This part joins a drone's removable propeller to its rotor shaft and stays on the shaft when the propeller comes off.

Datum: rotor axis; height 0 at the top of a collar on the shaft.

- Shaft 2.5 mm, tip at +9.9 mm. Its last 4 mm have a flat 0.85 mm from the axis. A 1.3 mm cross hole, square to the flat, is at +8.4 mm.
- The propeller's socket is 8.15 mm across with flats 5.1 mm apart at +4.05 mm. It narrows by 0.6 degrees a side up to its roof at +12.1 mm, where a screw head 2.7 mm across hangs 1.2 mm down.
- A hand-turned lock ring has a floor from +3.1 to +3.95 mm with a 6.95 mm hole, which stretches to 7.5 mm. It must turn freely, pass lift to this part, and stay on without the propeller.
- Torque 16 mN m, lift 1.2 N.
- Assembled by feel, one way round only. 400,000 a year.

Acetal suits a part on which a ring turns dry and a propeller slides on and off. Moulding forms the flats and the shaped bore in one shot.

The upper body is 8 mm across with 5 mm flats, tapered like the socket; the flats carry the torque. Below it a 6.8 mm neck takes the lock ring. The step between them takes the lift from the ring's floor. Two barbs on the neck, 0.3 mm high and 1.5 mm wide, hold the ring from below with 0.1 mm of play.

The bore has a flat to match the shaft's, so the part goes on one way round. Its floor meets the shaft's tip, and there the cross holes line up without searching. A 1.2 mm screw passes through the shaft and bites in the far wall, where the hole is only 1 mm. It runs along the body's 8 mm width, which leaves room to sink its head.

A recess in the top clears the hanging screw head. Two slides form the groove above the barbs, and one of them the cross hole.

The model, in CadQuery:

```python
"""Adapter. It goes on one way only, by the shaft's flat, and down to the floor of its bore: there the cross holes are in line.

The model's height 0 is the adapter's foot, 0.1 mm above the brief's datum. Heights among the constants are from the drone's floor, where that datum is at 86.9.
"""

import math
import cadquery as cq

PILOT = 1.1
HEAD_HOLE = 3.2
LEAD_IN = 0.3  # chamfer round the top and at the bore's mouth
SHAFT_D = 2.5
SHAFT_TOP = 96.8
CROSS_Z = 95.3
CROSS_D = 1.3
SHAFT_FLAT, SHAFT_FLAT_Z = 0.85, 92.8  # from the axis, and where it begins: it clocks the adapter
ADAPTER_Z, ADAPTER_TOP, ADAPTER_D, ADAPTER_NECK, ADAPTER_FLATS, CROSS_SINK = 87, 99, 8, 6.8, 5, 1.8
RING_BARB, RING_BARB_W = 0.3, 1.5  # the lock ring snaps over two barbs of the neck, and turns on them
RING_Z = 90
RING_FLOOR = 0.85
DRAFT = 0.6


def slope(degrees):
    return math.tan(math.radians(degrees))


def level(z, way=1):
    """A workplane at the height z that looks up (1) or down (-1)."""
    return cq.Workplane(cq.Plane((0, 0, z), (1, 0, 0), (0, 0, way)))


def two_flats(plane, d, flats):
    r, y = d / 2, flats / 2
    x = math.sqrt(r**2 - y**2)
    return (
        plane.moveTo(-x, -y)
        .lineTo(x, -y)
        .threePointArc((r, 0), (x, y))
        .lineTo(-x, y)
        .threePointArc((-r, 0), (-x, -y))
        .close()
    )


SHOULDER, BARB_TOP = RING_Z + RING_FLOOR + 0.05, RING_Z - 0.05  # the lock ring's floor lies between them

shoulder, screw, top, floor = SHOULDER - ADAPTER_Z, CROSS_Z - ADAPTER_Z, ADAPTER_TOP - ADAPTER_Z, SHAFT_TOP - ADAPTER_Z
neck, barb, bore, step = ADAPTER_NECK / 2, BARB_TOP - ADAPTER_Z, SHAFT_D + 0.06, SHAFT_FLAT_Z + 0.2 - ADAPTER_Z

grow = 2 * barb * slope(DRAFT)
barbs = (
    cq.Workplane("XZ")
    .polyline([(0, 0), (neck - 0.1, 0), (neck + RING_BARB - 0.02, barb / 2), (neck + RING_BARB, barb), (0, barb)])
    .close()
    .revolve(360, (0, 0), (0, 1))
    .intersect(level(barb, -1).rect(ADAPTER_D + 1 + grow, RING_BARB_W + grow).extrude(barb, taper=DRAFT))
)

flat = (
    cq.Workplane("XZ")
    .polyline([(bore / 2, step), (bore / 2, floor), (SHAFT_FLAT + 0.03, floor), (SHAFT_FLAT + 0.03, step + 0.4)])
    .close()
    .extrude(bore, both=True)
)
hole = (
    level(0)
    .circle(bore / 2)
    .extrude(floor)
    .cut(flat)
    .union(cq.Workplane(obj=cq.Solid.makeCone(bore / 2 + LEAD_IN, bore / 2, LEAD_IN)))
    .union(level(floor).circle(PILOT / 2).extrude(top - floor))
)

# room for the screw head that hangs from the socket's roof
head_r, head_deep = (HEAD_HOLE - 0.3) / 2, 1.3
head = cq.Workplane(
    obj=cq.Solid.makeCone(head_r, head_r + head_deep * slope(DRAFT), head_deep, cq.Vector(0, 0, top - head_deep))
)

adapter = (
    two_flats(level(shoulder), ADAPTER_D, ADAPTER_FLATS)
    .extrude(top - shoulder, taper=DRAFT)
    .faces(">Z")
    .edges()
    .chamfer(LEAD_IN)
    .union(two_flats(level(shoulder, -1), ADAPTER_NECK, ADAPTER_FLATS).extrude(shoulder, taper=DRAFT))
    .union(barbs)
    .cut(hole)
    .cut(head)
)

side = cq.Workplane("YZ", origin=(ADAPTER_D / 2, 0, screw))
adapter = (
    adapter.copyWorkplane(side)
    .pushPoints([(0, 0)])
    .cboreHole(1.0, 2.6, CROSS_SINK, ADAPTER_D + 1)
    .pushPoints([(0, 0)])
    .hole(CROSS_D, ADAPTER_D / 2)
)

result = adapter
```
